Two latches, one on each side, hold a pool cleaner's cover to its tray. When the robot is lifted by the cover, they carry the tray. Sizes are from the middle of the hinge axis.

- Cover pocket: 76 mm wide, back wall 8 mm inward, lower edge 26 mm down.
- Open-topped saddles, 5 mm wide, lie 38 to 43 mm to each side, their floors 2.3 mm below the axis. A cap, snapped on after the latch is in, closes them 2.5 mm above it.
- Upright grooves in the pocket's side walls, 0.9 mm deep, lie 5.2 mm inward.
- Tray lips: 24 to 36 mm to each side, edge 13.5 mm outward, underside 41.4 mm down there and sloping down inward.
- Tray ridge: 22 mm wide, crest 36.4 mm down and 0.3 mm outward.
- Load: 80 N per latch.
- It opens by hand through 155°, stays open by itself, and must not swing into the pocket when the cover is off.
- Outdoors, wet; 60,000 a year.

Carrying and keeping shut are separate jobs here. Two hooks, 12 mm wide, reach 4.5 mm under the tray's lips and take the load. At 40 N each, their roots see 6 × 40 × 5.5 / (12 × 5.3²) = 4 MPa. The 4.4 mm stubs bend over about 3.2 mm: 128 / 8.4 = 15 MPa, which ASA bears.

A springy tongue, 22 mm wide and 2 mm thick, drops a barb 2 mm behind the ridge. Its strain is 1.5 × 2 × 2 / 17² = 2 %. That is high for frequent use, so its life must be tested. Lifting the barb takes up to 2 × 2200 × 22 × 2³ / (4 × 17³) = 39 N. On its 45° flank, with friction of 0.3, the hand then pulls 39 × 1.3 / 0.7 = 73 N, less what the sheet's give saves. That is hard for fingers, so the pull must be measured too, and the tongue made thinner if it stays so high.

Two more arms reach back to the pocket's wall and stop the latch there. Their conical pips lie in the grooves when it is shut. Once swung out past the cover's edge, they spring apart and hold it open.

Injection moulding makes sheet, hooks, arms and stubs together, with a slide for each side edge. An arch between the hooks gives fingers a hold.

The part in CadQuery (millimetres):

```python
"""Latch, shut: x runs along the hinge, y inward and z up. The middle of the hinge axis is at (0, 19, 100)."""

import cadquery as cq
from math import atan2, cos, radians, tan

RIB_DRAFT = 0.6
SHUT_OFF_DRAFT = 3
HINGE_Y = 19
HINGE_Z = 100
KNUCKLE_R = 6
LATCH_STUB_D = 5
LATCH_HALF = 37
LATCH_FACE = [(HINGE_Y + 2, HINGE_Z + KNUCKLE_R + 0.1), (17, HINGE_Z + KNUCKLE_R, 1), (12.7, 101.5, 1), (0.5, 71, 20), (-0.5, 61, 10), (1, 54)]
LATCH_BACK = [(3.6, 54), (2.3, 61, 7), (3.3, 70.5, 17), (15, 100), (18.2, 103.3), (HINGE_Y + 2, 103.4)]
ARROW = [(85, -8, 0.8), (85, 8, 0.8), (74.5, 0, 0.8)]
HOOK = [(2, 54), (10, 54.2, 1), (10, 57.3, 0.5), (2, 59.4)]
HORN_FROM, ARCH_Z = 24, 64
TONGUE_Z, TONGUE_HALF, TONGUE_T, TONGUE_END, BARB, RIDGE_Y = ARCH_Z - 0.2, 11, 2, 25.4, 2.2, 18.7  # the barb catches 2 deep
ARM_Z, ARM_H, ARM_T, ARM_END, PIP_Y, PIP_D, PIP_H = 77.6, 6, 2, 27, 24.2, 4.8, 1.7
SHELF_HALF = 45

ALONG_Y = cq.Plane(origin=(0, 0, 0), xDir=(0, 0, 1), normal=(0, 1, 0))  # sketch (z, x), run along +y


def outline(points, inset=0.0, radius=0.0):
    """A closed outline through (x, y) or (x, y, corner radius), moved inward by inset."""
    area = sum(a[0] * b[1] - a[1] * b[0] for a, b in zip(points, points[1:] + points[:1]))
    points = points if area > 0 else points[::-1]
    corners = []
    for before, here, after in zip(points[-1:] + points[:-1], points, points[1:] + points[:1]):
        p = cq.Vector(*here[:2])
        a = (p - cq.Vector(*before[:2])).normalized()
        b = (cq.Vector(*after[:2]) - p).normalized()
        turn = atan2(a.cross(b).z, a.dot(b))
        halving = cq.Vector(-a.y - b.y, a.x + b.x).normalized()
        p = p + halving * (inset / cos(turn / 2))
        r = here[2] if len(here) > 2 else radius
        if r:
            hand = 1 if turn > 0 else -1
            r = max(r - hand * inset, 0.3)
            run = r * tan(abs(turn) / 2)
            middle = p + halving * (hand * r * (1 / cos(turn / 2) - 1))
            corners.append((p - a * run, middle, p + b * run))
        else:
            corners.append((p,))
    edges = []
    for here, after in zip(corners, corners[1:] + corners[:1]):
        if len(here) > 1:
            edges.append(cq.Edge.makeThreePointArc(*here))
        edges.append(cq.Edge.makeLine(here[-1], after[0]))
    return cq.Wire.assembleEdges(edges)


def drafted(points, y0, y1, draft, inset=0.0, radius=0.0):
    """An extrusion along y that narrows from y0 toward y1."""
    levels = [(y0, inset), (y1, inset + abs(y1 - y0) * tan(radians(draft)))]
    wires = [outline(points, i, radius).moved(cq.Location(ALONG_Y) * cq.Location((0, 0, y))) for y, i in levels]
    return cq.Workplane(obj=cq.Solid.makeLoft(wires, True))


def prism(points, z0, z1, plane="YZ"):
    plane = cq.Plane.named(plane)
    wire = outline(points).moved(cq.Location(plane) * cq.Location((0, 0, z0)))
    return cq.Workplane(obj=cq.Solid.extrudeLinear(wire, [], plane.zDir * (z1 - z0)))


def centred(length, width, x=0, y=0):
    x0, x1, y0, y1 = x - length / 2, x + length / 2, y - width / 2, y + width / 2
    return [(x0, y0), (x1, y0), (x1, y1), (x0, y1)]


latch_arch = [(-HORN_FROM - 3, 50), (-HORN_FROM + 6, ARCH_Z - 1, 9), (-TONGUE_HALF - 0.5, ARCH_Z), (TONGUE_HALF + 0.5, ARCH_Z), (HORN_FROM - 6, ARCH_Z - 1, 9), (HORN_FROM + 3, 50)]
nail_slot = drafted(centred(2.4, 24, 103.4), 10, 15.4, 2, -0.2, 0.6)
barb = RIDGE_Y + 0.5 + BARB
tongue = [(1.5, TONGUE_Z + 0.2), (barb - BARB, TONGUE_Z), (barb, TONGUE_Z - BARB), (barb + 0.7, TONGUE_Z - BARB), (TONGUE_END, TONGUE_Z + 0.3), (TONGUE_END, TONGUE_Z + TONGUE_T - 0.4), (1.5, TONGUE_Z + TONGUE_T + 0.2)]
cheek = [(13.5, 100), (17.5, 105.5), (HINGE_Y + 4, 105.5, 3), (HINGE_Y + 4, 95, 3), (7, 82)]

sheet = prism(LATCH_FACE + LATCH_BACK, -LATCH_HALF, LATCH_HALF)
latch = sheet.cut(prism(latch_arch, -10, 5, "XZ"))

for side in (-1, 1):
    hook = prism(HOOK, side * (HORN_FROM + 1), side * LATCH_HALF).intersect(
        drafted(centred(300, 2 * (LATCH_HALF - HORN_FROM - 1), 0, side * LATCH_HALF), 1, 16, 1, 0.01)
    )
    cheek_plate = prism(cheek, side * (LATCH_HALF - 4), side * LATCH_HALF).intersect(
        drafted(centred(300, 6.4, 0, side * LATCH_HALF), 0, 30, 1)
    )
    arm = drafted(centred(ARM_H + 0.4, 2 * ARM_T + 0.4, ARM_Z, side * LATCH_HALF), 4.6, ARM_END, RIB_DRAFT).intersect(
        cq.Workplane("XY").box(2 * LATCH_HALF, 80, HINGE_Z, centered=(True, True, False))
    )
    pip = cq.Workplane(
        obj=cq.Solid.makeCone(
            PIP_D / 2, PIP_D / 2 - PIP_H, PIP_H, cq.Vector(side * LATCH_HALF, PIP_Y, ARM_Z), cq.Vector(side, 0, 0)
        )
    )
    stub = (
        cq.Workplane("YZ", origin=(side * (LATCH_HALF - 1), HINGE_Y, HINGE_Z))
        .circle((LATCH_STUB_D - 0.6) / 2)
        .extrude(side * (SHELF_HALF - 2.6 - LATCH_HALF + 1))
    )
    latch = latch.union(hook).union(cheek_plate).union(arm).union(pip).union(stub)

latch = latch.union(
    prism(tongue, -TONGUE_HALF, TONGUE_HALF).intersect(
        drafted(centred(300, 2 * TONGUE_HALF), 1, TONGUE_END + 1, SHUT_OFF_DRAFT, 0.01)
    )
)
latch = latch.cut(nail_slot)
latch = latch.cut(drafted(ARROW, 0, 7.2, 2).cut(sheet.translate((0, 0.5, 0))))

result = latch
```
